This tube takes waste liquid from the drain elbow under a spin coater's bowl out through the rear panel, to the customer's hose. It falls 2° to the rear.

Measure along the tube from the elbow's flat seal.
- Elbow: a G3/4 swivel nut, which reaches 17 mm along the tube. The seal is 24 mm outside and 19 mm inside.
- Rear panel: upright steel sheet from 199 to 201 mm, with a 28.6 mm hole.
- Hose: 25.4 mm bore, pushed on behind the panel.

People will push and tug at the hose. The panel has to take that, not the elbow, and it must still be possible to remove the panel to the rear. Keep the bore at 19 mm or more throughout. The waste is photoresist, IPA, TMAH and dilute HF at up to 50 °C, without pressure. We need 50 a year.

Thick-walled PP tube is the starting stock. PP withstands the waste and has less than half the density of PTFE. Turning gives the outside: 28 mm in diameter and 236 mm long, with a 19 mm bore.

The front end has a G3/4 thread, and its end face presses on the elbow's seal. Two circlip grooves, 26.6 mm in diameter, lie one on each side of the panel, so the panel stops push and pull within 1 mm. With the rear circlip off, the panel comes away. Each groove starts 1 mm from the panel. The tube's 2° slope shifts a circlip's lugs by 18 × tan 2° = 0.6 mm, so they stay clear.

The last 28 mm are the hose tail. It is 24.4 mm in diameter, so the hose slips on, and has three barbs of 26.8 mm that stretch it by 1.4 mm. The barbs taper towards the free end and are steep behind, against pulling off.

The model, in CadQuery:

```python
"""Drain tube."""

import math
import cadquery as cq

G34 = 26.44
G34_PITCH = 1.814
DRAIN_Y = 144
DRAIN_L = 236
DRAIN_HOSE = 25.4
DRAIN_BORE = 19
DRAIN_TUBE = 28
ELBOW_REACH = 37
ELBOW_STOP = 20
DRAIN_TAIL_L = 28
REAR_Y = 363
PANEL_T = 2
CIRCLIP_GROOVE = 26.6  # groove diameter
CIRCLIP_SLOT = 1.6  # groove width
PANEL_Y = REAR_Y + PANEL_T
CIRCLIP_ZS = (REAR_Y - DRAIN_Y - 1 - CIRCLIP_SLOT, PANEL_Y - DRAIN_Y + 1)  # where the grooves begin, along the tube from the elbow's centre, which lies ELBOW_STOP before the tube's end; the rear panel takes the push and pull of the drain hose


def turned(*corners):
    """A contour of (r, z), revolved about z."""
    return cq.Workplane("XZ").polyline(corners).close().revolve(360, (0, 0, 0), (0, 1, 0))


def groove(radii, zs):
    return turned((radii[0], zs[0]), (radii[1], zs[0]), (radii[1], zs[1]), (radii[0], zs[1]))


def male_thread(d, pitch, tip, shoulder, lead=None):
    """Corners (r, z) of a turned thread, from the chamfer at its tip (45 degrees, or so long a lead) to the relief at its shoulder."""
    way, deep, relief = math.copysign(1, shoulder - tip), round(0.75 * pitch, 1), round(4 * pitch) / 2
    return [(d / 2 - deep, tip), (d / 2, tip + way * (lead or deep)), (d / 2, shoulder - way * relief), (d / 2 - deep, shoulder - way * relief), (d / 2 - deep, shoulder)]


length, tail, bore, neck = DRAIN_L, DRAIN_HOSE / 2 - 0.5, DRAIN_BORE / 2, ELBOW_REACH - ELBOW_STOP + 5
barbs = [corner for z in (length - 18, length - 9, length) for corner in ((tail, z - 6), (tail + 1.2, z - 6), (tail + 1.2, z - 5.5), (tail, z))]
tube = turned((bore, 0), *male_thread(G34, G34_PITCH, 0, neck), (DRAIN_TUBE / 2, neck), (DRAIN_TUBE / 2, length - DRAIN_TAIL_L), (tail, length - DRAIN_TAIL_L), *barbs, (bore, length))
for z in (along - ELBOW_STOP for along in CIRCLIP_ZS):
    tube = tube.cut(groove((CIRCLIP_GROOVE / 2, DRAIN_TUBE / 2), (z, z + CIRCLIP_SLOT)))

result = tube
```
